Please design the support that holds a 280 g encoder in line behind a servo motor's shaft, 2,000 a year.

Datum: the seat in the motor housing, seen from the pulley end with angles from the right. The seat is a recess 108 mm across and 4 deep, with M4 threads at radius 48.5 at 45°, 135°, 225° and 325°. The motor shaft ends 9 mm behind it.

The encoder has a 50 mm pilot 3 long, a 58 mm flange, and a shaft reaching 13 mm forward of the flange face. Three M3 screws at radius 33, at 0°, 120° and 240°, clamp it. A coupling 20 across and 22 long joins the shafts, which must stay about 5 mm apart. Its rear clamp screw, 19 mm behind the datum, is reached from 180°.

The cover around it is bored 114 mm. The encoder should run true within about 0.1 mm.

The shafts set the length: 9 + 5 + 13 = 27 mm from seat to encoder. A cup of that depth surrounds the coupling and is stiff with thin walls, which suits die casting in A380: 3.6 mm walls, a 4 mm floor and 2 degrees of draft.

Trueness comes from turning. The 108 mm rim locates in the housing and the 50 mm bore takes the pilot. Both are machined after casting, and so is the encoder's face.

Three windows, 28 mm wide, are milled through the side at 60°, 180° and 300°. The one at 180° lets a key in to the coupling's screw. The wall between them stands where the encoder's clamps pull, at 0°, 120° and 240°.

The four 4.5 mm holes follow the housing's threads. As one of these is 10 degrees out of step, the bracket can't be fitted with a wall in front of the screw.

CAD program (FreeCAD, mm):

```python
"""Encoder bracket."""

import math
import FreeCAD as App
import Part
from FreeCAD import Vector

LEAD = 0.5  # lead-in chamfers
CAST_DRAFT = 2
CLEARANCE = {3: 3.4, 4: 4.5, 5: 5.5, 6: 6.6}
SPIGOT_PLAY = 0.05
BRACKET_D = 108
BOSS_R = 48.5
BOSS_ANGLES = (45, 135, 225, 325)  # one is out of step: the bracket fits only with a window at 180 degrees
CLAMP_OFFSET = 4
BRACKET_L, BRACKET_T, CUP_D, CUP_WALL, CUP_R = 27, 4, 84, 3.5, 1.5
WINDOW_W, WINDOW_FROM, WINDOW_R = 28, 30.5, 6.5
ENCODER_D = 58
ENCODER_PILOT = 50
ENCODER_SCREW_R = ENCODER_D / 2 + CLAMP_OFFSET


def tan(angle):
    return math.tan(math.radians(angle))


def polar(radius, angle):
    return radius * math.cos(math.radians(angle)), radius * math.sin(math.radians(angle))


def circle_of(radius, count, start=0):
    return [polar(radius, start + 360 * k / count) for k in range(count)]


def section(points):
    """Half the section of a round feature, as (radius, z)."""
    corners = [Vector(r, 0, z) for r, z in points]
    return Part.Face(Part.makePolygon(corners + corners[:1]))


def rim_edges(shape, radius, z):
    """The circular edges of that radius about the Z axis, at height z."""
    return [
        e for e in shape.Edges
        if isinstance(e.Curve, Part.Circle)
        and abs(e.Curve.Radius - radius) < 1e-4
        and abs(e.Curve.Center.z - z) < 1e-4
    ]


def hole(x, y, radius):
    """A cutter through the whole height of the bracket."""
    return Part.makeCylinder(radius, BRACKET_L + 2, Vector(x, y, -BRACKET_L - 1))


BRACKET_HOLES = [polar(BOSS_R, angle) for angle in BOSS_ANGLES]
ENCODER_CLAMPS = circle_of(ENCODER_SCREW_R, 3)


def shaft_step(diameter, start, end, chamfer=LEAD):
    """One turned diameter, entered over a chamfer; here it draws the rim."""
    way = math.copysign(1, end - start)
    return [(diameter / 2 - chamfer, start), (diameter / 2, start + way * chamfer), (diameter / 2, end)]


CUP_LEAN = (BRACKET_L - BRACKET_T) * tan(CAST_DRAFT)
BRACKET_RIM = shaft_step(BRACKET_D - SPIGOT_PLAY, 0, -BRACKET_T)
CUP_OUTSIDE = [(CUP_D / 2, -BRACKET_T), (CUP_D / 2 - CUP_LEAN, -BRACKET_L)]
CUP_INSIDE = [(CUP_D / 2 - CUP_WALL - CUP_LEAN, BRACKET_T - BRACKET_L), (CUP_D / 2 - CUP_WALL, 0)]
BRACKET_BORE = [(ENCODER_PILOT / 2 + LEAD, -BRACKET_L), (ENCODER_PILOT / 2, LEAD - BRACKET_L), (ENCODER_PILOT / 2, BRACKET_T - BRACKET_L)]
WINDOW_FLOOR = -BRACKET_T - CUP_R

profile = section(BRACKET_RIM + CUP_OUTSIDE + BRACKET_BORE + CUP_INSIDE)
bracket = profile.revolve(Vector(0, 0, 0), Vector(0, 0, 1), 360)
bracket = bracket.makeFillet(CUP_R, rim_edges(bracket, *CUP_OUTSIDE[0]) + rim_edges(bracket, *CUP_INSIDE[0]))

# three windows; the one at 180 degrees lets a key in to the coupling's screw
window = Part.makeBox(WINDOW_W, WINDOW_W, BRACKET_L, Vector(WINDOW_FROM, -WINDOW_W / 2, WINDOW_FLOOR - BRACKET_L))
window = window.makeFillet(WINDOW_R, [e for e in window.Edges if e.BoundBox.ZLength > 1])
cutters = [window.rotated(Vector(0, 0, 0), Vector(0, 0, 1), angle) for angle in (60, 180, 300)]

cutters += [hole(x, y, CLEARANCE[4] / 2) for x, y in BRACKET_HOLES]
cutters += [hole(x, y, 1.5) for x, y in ENCODER_CLAMPS]

result = bracket.cut(cutters)
Part.show(result)
```
